- Bottom panel of a carrying case for DJ equipment. It closes the box, carries a 6 kg controller on foam and takes the feet.
- Datum: centre of the underside.
- Four walls, 8 mm thick, stand round it. Their outer faces form a rectangle of 510 x 520 mm and their lower edges lie 4 mm above the underside.
- Metal edge strips are riveted on at ±75 mm along each side, 20.5 mm in from the edge.
- Corner fittings are riveted at each corner, 39.5 mm from one edge and 54.5 from the other, and the reverse. All rivets are 4.8 mm.
- Feet at (±188, ±193) screw into M6 tee nuts with a barrel of 7.7 mm diameter and 7.7 mm length, driven in from above.
- The loaded case weighs about 200 N, so 50 N a foot.
- Dry indoor use; no paint shop. Mass no more than 1.2 kg.
- 3,000 a year.

The panel has little to carry but a tight mass limit. I use 8 mm laminated poplar plywood, which needs no paint. At 500 kg/m³ it weighs about 1.03 kg; birch at 700 would weigh 1.44 and miss the limit. The thickness also just hides the tee nuts' 7.7 mm barrels.

It is cut on a router. The outline is the full 510 x 520 mm, and a rebate 8 mm wide and 4 mm deep runs round the upper side. The walls stand in it, so they are located without a jig and glued on two faces.

Sixteen rivet holes are 5.4 mm for 4.8 mm rivets. That float lets them line up with the holes in the metal. The four nut holes are 8 mm, an easy fit on the barrels. All edges are straight and all holes round, so no inside corner depends on the cutter's radius.

CAD program (OpenSCAD, mm):

```openscad
// Floor, drawn upside down: the underside lies on z = 0, and the upper side with its rebate faces -Z.

$fn = 96;

WIDTH = 510;
DEPTH = 520;
PLY = 8;
REBATE = PLY / 2;
FOOT_AT = [188, 193];
RIVET_CLEAR = 5.4;  // for 4.8 mm rivets, so that the holes line up with those in the metal
ANGLE_RIVET = 20.5;
ANGLE_PITCH = 150;
CORNER_RIVETS = [[39.5, 54.5], [54.5, 39.5]];
TEE_HOLE = 8;
eps = 0.01;

ANGLE_RIVETS = [[ANGLE_PITCH / 2, DEPTH / 2 - ANGLE_RIVET], [WIDTH / 2 - ANGLE_RIVET, ANGLE_PITCH / 2]];
FITTING_RIVETS = [for (p = CORNER_RIVETS) [WIDTH / 2 - p[0], DEPTH / 2 - p[1]]];
CAP_RIVETS = concat(ANGLE_RIVETS, FITTING_RIVETS);

module four(points) {
    for (p = points, side_x = [-1, 1], side_y = [-1, 1])
        translate([side_x * p[0], side_y * p[1], 0])
            children();
}

module plate(width, depth, thickness) {
    translate([-width / 2, -depth / 2, -thickness])
        cube([width, depth, thickness]);
}

module hole(diameter) {
    translate([0, 0, -PLY - eps])
        cylinder(d = diameter, h = PLY + 2 * eps);
}

module panel() {
    difference() {
        union() {
            plate(WIDTH, DEPTH, REBATE);
            plate(WIDTH - 2 * PLY, DEPTH - 2 * PLY, PLY);
        }
        four(CAP_RIVETS) hole(RIVET_CLEAR);
        four([FOOT_AT]) hole(TEE_HOLE);
    }
}

panel();
```
